This housing joins the two end shields of a 370 W pump motor, holds the stator and sheds its heat. Heights count from its lower face, x and y from the axis.

- Lower shield: spigot 102 x 4 mm, M5 threads at x, y = ±45.5 mm.
- Upper shield, at 125 mm: spigot 100 x 4 mm, 5.5 mm holes at x = ±24.4, y = ±51 mm.
- Stator: steel, 100.08 mm across, from 40 to 108 mm, inserted from below. Its coils reach down to 20 mm. It must never turn, even hot.
- Terminal box: 73 mm square at x = -60 mm, centred 39.5 mm high. M4 screws lie ±21 mm across and ±29.5 mm up from its centre. Six leads enter it. The housing's earth terminal, 8.5 mm across with an M4 thread, stands through its floor 26 mm above its centre, out to x = -65.85 mm.
- Heat: 500 - 370 = 130 W. A fan blows down from above.
- Fan cover: 137.4 mm wide inside, reaches down round the fins to 121 mm. No 12 mm finger may pass up inside it to the fan. In the corners, from 33 mm out in both x and y, webs on the upper shield stop the finger; between them the fins must.
- Splashing coolant, IP55.
- One fitter lifts the pump.
- 10,000 yearly.

Die-cast A380 suits this part: it conducts heat, keeps the pump light to lift, and comes out of the die with its fins at 10,000 a year.

Each side has seven parallel fins, so that four slides can draw straight off them. They are 1.8 mm thick at the tip and stand 12.2 mm apart, which leaves gaps of 10.4 mm, too narrow for the finger. The corners between the sides are about 38 mm open; there only the upper shield's webs keep it from the fan. On the box's side the fins start above the box.

The bore is 102 mm at the bottom and 100 mm from 39 mm up. The stator therefore passes freely to its seat, and the same 100 mm bore centres the upper shield. The wall round most of the stator is 3.5 mm.

The stator is shrunk in, 0.08 mm tight. Aluminium outgrows steel by about 10 x 10⁻⁶ per kelvin, so the grip is gone after 0.08 / (100 x 10 x 10⁻⁶) = 80 K. An M5 set screw, in a boss under the terminal box, then holds it.

The leads leave through a 56 x 30 mm opening beside the lower coils.

The part in CadQuery (millimetres):

```python
"""Motor housing."""

from math import radians, sqrt, tan
import cadquery as cq

IMMERSION = 287
HEAD_H = 76
MOTOR_Z = IMMERSION + HEAD_H
SHIELD_H, FRAME_W, FRAME_SIDE_R, FRAME_CORNER_R, FRAME_SCREW = 13, 112, 300, 7, 45.5
HOUSING_H, BASE_T, LOWER_D, UPPER_D, STEP_Z, BEAD_Z, LOWER_BORE = 125, 6, 110, 107, 48, 110, 102
FIN_PITCH, FIN_TIPS, FIN_T, FIN_DRAFT, DIE_DRAFT = 12.2, (68, 67.5, 66.5, 64.5), 1.8, 2.5, 2
PEDESTAL_Y, PEDESTAL_H = 53.5, 15.5  # between the outer fins; their tops slope at 45 degrees
LUG_X = 2 * FIN_PITCH
LUG_Y = 51
LUG_D = 10
LUG_H = 9
STOCK = 0.5  # on the die castings' machined faces
HOUSING_Z = MOTOR_Z + SHIELD_H
STATOR_D = 100
STATOR_SEAT_Z, SET_SCREW_Y, SET_SCREW_L = 39, 13.5, 8  # the set screw lies under the terminal box; it holds the core when the hot housing lets go
PAD_X = 60
BOX_Z = 415.5
BOX_BASE = 73
BOX_R = 6
GASKET_GAP = 0.85
BOX_SCREW = (21, 29.5)
EARTH_Y = 26
EARTH_Z = 5
EARTH_D = 8.5


def corners(x, y):
    return [(x, y), (-x, y), (-x, -y), (x, -y)]


def outline(points):
    """A sketch through the points; a third number rounds that corner."""
    sketch = cq.Sketch().polygon([p[:2] for p in points + points[:1]])
    for x, y, r in (p for p in points if len(p) == 3):
        sketch = sketch.reset().vertices(cq.selectors.NearestToPointSelector((x, y, 0))).fillet(r)
    return sketch.reset()


def rounded_rect(width, height, r):
    return cq.Sketch().rect(width, height).vertices().fillet(r).reset()


def turned(points):
    """A half section, turned about the motor's axis."""
    return cq.Workplane("XZ").polyline(points).close().revolve(360, (0, 0), (0, 1))


def barrel_square(width, side_r, corner_r, z):
    """A square with bulging sides."""
    w = width / 2
    k = side_r - w
    m = (sqrt(2 * (side_r - corner_r) ** 2 - k**2) - k) / 2  # the corner arc's centre is (m, m)
    x = (m + k) * side_r / (side_r - corner_r) - k
    y = m * side_r / (side_r - corner_r)
    c = m + corner_r / sqrt(2)
    return (
        cq.Workplane("XY", origin=(0, 0, z))
        .moveTo(x, -y)
        .threePointArc((w, 0), (x, y))
        .threePointArc((c, c), (y, x))
        .threePointArc((0, w), (-y, x))
        .threePointArc((-c, c), (-x, y))
        .threePointArc((-w, 0), (-x, -y))
        .threePointArc((-c, -c), (-y, -x))
        .threePointArc((0, -w), (y, -x))
        .threePointArc((c, -c), (x, -y))
        .close()
    )


def posts(plane, points, d, h, draft=DIE_DRAFT):
    """Bosses or core pins, d across at their free ends, which are h above the workplane."""
    cone = cq.Solid.makeCone(d / 2 + h * tan(radians(draft)), d / 2, h)
    return plane.pushPoints(points).eachpoint(lambda loc: cone.moved(loc), True).combine()


FRAME_HOLES, LUGS = corners(FRAME_SCREW, FRAME_SCREW), corners(LUG_X, LUG_Y)
PAD_Z = BOX_Z - HOUSING_Z
EARTH_TOP, SET_BOSS_TOP = GASKET_GAP + EARTH_Z, STATOR_D / 2 + SET_SCREW_L - PAD_X  # both counted outward from the pad; the set screw's boss ends below it


def pad(out=0):
    """The terminal box's pad, seen from outside, or a plane further out."""
    return cq.Workplane(cq.Plane(origin=(-PAD_X - out, 0, PAD_Z), xDir=(0, -1, 0), normal=(-1, 0, 0)))


def fin(at, tip, foot):
    """One fin of the side that faces +x."""
    root, half = 36, FIN_T / 2
    thick = half + (tip - root) * tan(radians(FIN_DRAFT))
    side = outline([(root, foot - 1.5), (tip, foot, 6), (tip, HOUSING_H - 2, 2), (root, HOUSING_H - 0.5)])
    return (
        cq.Workplane("XY")
        .polyline([(root, at - thick), (tip, at - half), (tip, at + half), (root, at + thick)])
        .close()
        .extrude(HOUSING_H)
        .intersect(cq.Workplane("XZ", origin=(0, 50, 0)).placeSketch(side).extrude(100))
    )


def housing_casting():
    """The outside, which four slides form."""
    low, up, top = LOWER_D / 2, UPPER_D / 2, HOUSING_H + STOCK
    pad_top = PAD_Z + BOX_BASE / 2
    full, short = ([fin(k * FIN_PITCH, FIN_TIPS[abs(k)], foot) for k in range(-3, 4)] for foot in (BASE_T - 1, pad_top - 1))

    housing = (
        cq.Workplane("YZ", origin=(-PAD_X, 0, PAD_Z))
        .placeSketch(rounded_rect(BOX_BASE, BOX_BASE, BOX_R - 1))
        .extrude(26, taper=-DIE_DRAFT)
    )
    housing = housing.cut(
        cq.Workplane("YZ", origin=(-PAD_X, 0, PAD_Z))
        .placeSketch(rounded_rect(BOX_BASE - 8, BOX_BASE - 8, 2.5))
        .extrude(26, taper=DIE_DRAFT)
    )
    housing = housing.union(posts(pad(-14), corners(*BOX_SCREW), 8.5, 14))
    # bosses for the stator's set screw and for the earth terminal, which stands bare through the box's floor
    housing = housing.union(posts(pad(-8), [(0, SET_SCREW_Y)], 9.5, 8 + SET_BOSS_TOP))
    housing = housing.union(posts(pad(-8), [(0, EARTH_Y)], EARTH_D, 8 + EARTH_TOP))

    base = (
        barrel_square(FRAME_W - 0.6, FRAME_SIDE_R, FRAME_CORNER_R, -STOCK)
        .extrude(BASE_T + 3)
        .intersect(turned([(0, -1), (80, -1), (80, BASE_T), (50, BASE_T + 1), (0, BASE_T + 1)]))
    )
    housing = housing.union(base)
    housing = housing.union(
        turned([(0, -STOCK), (low, -STOCK), (low, STEP_Z - 1), (up, STEP_Z + 2), (up, BEAD_Z - 2), (up + 0.8, BEAD_Z), (up, BEAD_Z + 2), (up, top), (0, top)])
    )
    for side in range(4):
        for one in short if side == 2 else full:
            housing = housing.union(one.rotate((0, 0, 0), (0, 0, 1), 90 * side))

    pedestal = [(40, BASE_T - 1), (PEDESTAL_Y, BASE_T - 1), (PEDESTAL_Y, PEDESTAL_H), (40, PEDESTAL_H + PEDESTAL_Y - 40)]
    for x in (2.5 * FIN_PITCH, -2.5 * FIN_PITCH):
        block = cq.Workplane("YZ", origin=(x - FIN_PITCH / 2, 0, 0)).polyline(pedestal).close().extrude(FIN_PITCH)
        housing = housing.union(block).union(block.mirror("XZ"))

    housing = housing.cut(
        cq.Workplane("XZ", origin=(0, 45, 0))
        .polyline([(-PAD_X, pad_top - 5), (-PAD_X, pad_top + 1.5), (-75, pad_top + 4), (-75, pad_top - 5)])
        .close()
        .extrude(90)
    )  # room for the box

    r, lean = LUG_D / 2, 0.7
    for x, y in LUGS:
        way = 1 if y > 0 else -1
        plan = [(x - r - lean, way * 43), (x - r, y + way * r, r - 0.1), (x + r, y + way * r, r - 0.1), (x + r + lean, way * 43)]
        lug = (
            cq.Workplane("XY", origin=(0, 0, top))
            .placeSketch(outline(plan))
            .extrude(-LUG_H - 3)
            .intersect(
                cq.Workplane("YZ", origin=(-40, 0, 0))
                .polyline([(way * 40, top), (way * 65, top), (way * 65, top - LUG_H), (way * 40, top - LUG_H - 2)])
                .close()
                .extrude(80)
            )
        )
        housing = housing.union(lug)

    # the leads' way out
    return housing.cut(
        cq.Workplane("YZ", origin=(-PAD_X + 2, 0, PAD_Z - 7.5))
        .placeSketch(rounded_rect(56, 30, 5))
        .extrude(24, taper=DIE_DRAFT)
    )


def pedestal_cores():
    """They hollow the pedestals from the drive end."""
    return posts(cq.Workplane("XY", origin=(0, 0, -STOCK)), corners(31.5, PEDESTAL_Y - 6), 6, PEDESTAL_H, 2.5)


housing = (
    housing_casting()
    .cut(pedestal_cores())
    .intersect(
        turned([(LOWER_BORE / 2, 0), (90, 0), (90, HOUSING_H), (STATOR_D / 2, HOUSING_H), (STATOR_D / 2, STATOR_SEAT_Z), (LOWER_BORE / 2, STATOR_SEAT_Z - 3)])
    )
)
housing = (
    housing.copyWorkplane(cq.Workplane("XY", origin=(0, 0, BASE_T + 2)))
    .pushPoints(FRAME_HOLES)
    .cboreHole(5.5, 11, 2, BASE_T + 2)
)
housing = (
    housing.copyWorkplane(cq.Workplane("XY", origin=(0, 0, HOUSING_H)))
    .pushPoints(LUGS)
    .hole(5, LUG_H + 3)
)
housing = housing.copyWorkplane(pad()).pushPoints(corners(*BOX_SCREW)).hole(4, 9.3)
housing = housing.copyWorkplane(pad(EARTH_TOP)).pushPoints([(0, EARTH_Y)]).hole(4, 9.8)
housing = housing.copyWorkplane(pad(SET_BOSS_TOP)).pushPoints([(0, SET_SCREW_Y)]).hole(5, SET_SCREW_L + 1)

result = housing
```
